Design the strip that covers the wall's edge along a refrigerator's tall door opening. It must keep heat from running between the outer frame and the cold lining, and hide a heater wire.

Datum: the opening's edge at the frame's front face; u into the wall, y rearward.
- The frame is 0.8 mm steel, folded back along u = 0 to y = 15 mm.
- Behind it lies foam, with a groove 4 mm deep from y = 14 to 19.
- The steel lining's face is at y = 51.8 and starts at u = 0.
- The heater, 2.5 mm thick, lies on the folded edge at y = 5. At both ends of the opening it turns away to run along the top and bottom.

The opening is 1,452 mm high. Horizontal strips are fitted later between the uprights. The heater may reach 40 °C and the lining 1 °C. Hands and trays knock against the strip, and service staff must be able to take it off to change the heater. Two per cabinet, 2,400 a year.

Heat must not cross, so the strip is plastic: rigid PVC with 1.5 mm walls. The section is the same all along, which makes it an extrusion sawn to length.

The web stands 5.5 mm off the wall's edge and leaves the 2.5 mm heater 3 mm of air. A front lip covers 3 mm of the frame, and a rear lip covers 6 mm of the lining. Between them, a leg reaches 4 mm into the foam's groove. A small barb on it hooks 0.6 mm forward behind the frame's folded edge, so the strip snaps in without screws and can be pulled off again, once the silicone that seals it to the lining is cut. Near the rear, a rib rests on the foam and supports the web against knocks.

The length is 1,450 mm, which leaves 1 mm at each end for fitting. A 7 mm notch at both ends, 5 mm behind the frame's face, lets the heater pass to the horizontal runs.

The part in CadQuery (millimetres):

```python
"""Tall breaker."""

import cadquery as cq

HEIGHT = 1584
WALL = 51
SEAM = 15
SKIN = 0.8
FRAME = 66  # face of jambs, header and sill
BREAKER_T, BREAKER_GAP, BREAKER_LEG, NOTCH_D = 1.5, 5.5, 4, 7
HEATER_D = 2.5
HEATER_Y = 5
HALF_H = HEIGHT / 2
HEAD_Z = HALF_H - FRAME
TALL_OPEN = 2 * HEAD_Z

WEB, INSIDE, LEG_Y = -BREAKER_GAP - BREAKER_T, WALL + SKIN, SEAM + 0.2
BREAKER = [(3, 0), (3, -BREAKER_T), (WEB, -BREAKER_T), (WEB, INSIDE + BREAKER_T), (6, INSIDE + BREAKER_T), (6, INSIDE), (-BREAKER_GAP, INSIDE),
           (-BREAKER_GAP, WALL - 6), (0, WALL - 6), (0, WALL - 6 - BREAKER_T), (-BREAKER_GAP, WALL - 6 - BREAKER_T),
           (-BREAKER_GAP, LEG_Y + BREAKER_T), (BREAKER_LEG, LEG_Y + BREAKER_T), (BREAKER_LEG, LEG_Y), (SKIN + 0.1, SEAM - 0.6), (SKIN + 0.1, LEG_Y),
           (-BREAKER_GAP, LEG_Y), (-BREAKER_GAP, 0)]
TALL_BREAKER = TALL_OPEN - 2


def notches(length):
    """Where the heater passes an upright breaker's ends."""
    return [(HEATER_Y, s * (length / 2 - HEATER_D)) for s in (-1, 1)]


def make_breaker(length):
    breaker = cq.Workplane("XY").polyline(BREAKER).close().extrude(length / 2, both=True)
    cutters = (
        cq.Workplane("YZ", origin=(WEB - 1, 0, 0))
        .pushPoints(notches(length))
        .circle(NOTCH_D / 2)
        .extrude(1 + 3)
    )
    return breaker.cut(cutters)


result = make_breaker(TALL_BREAKER)
```
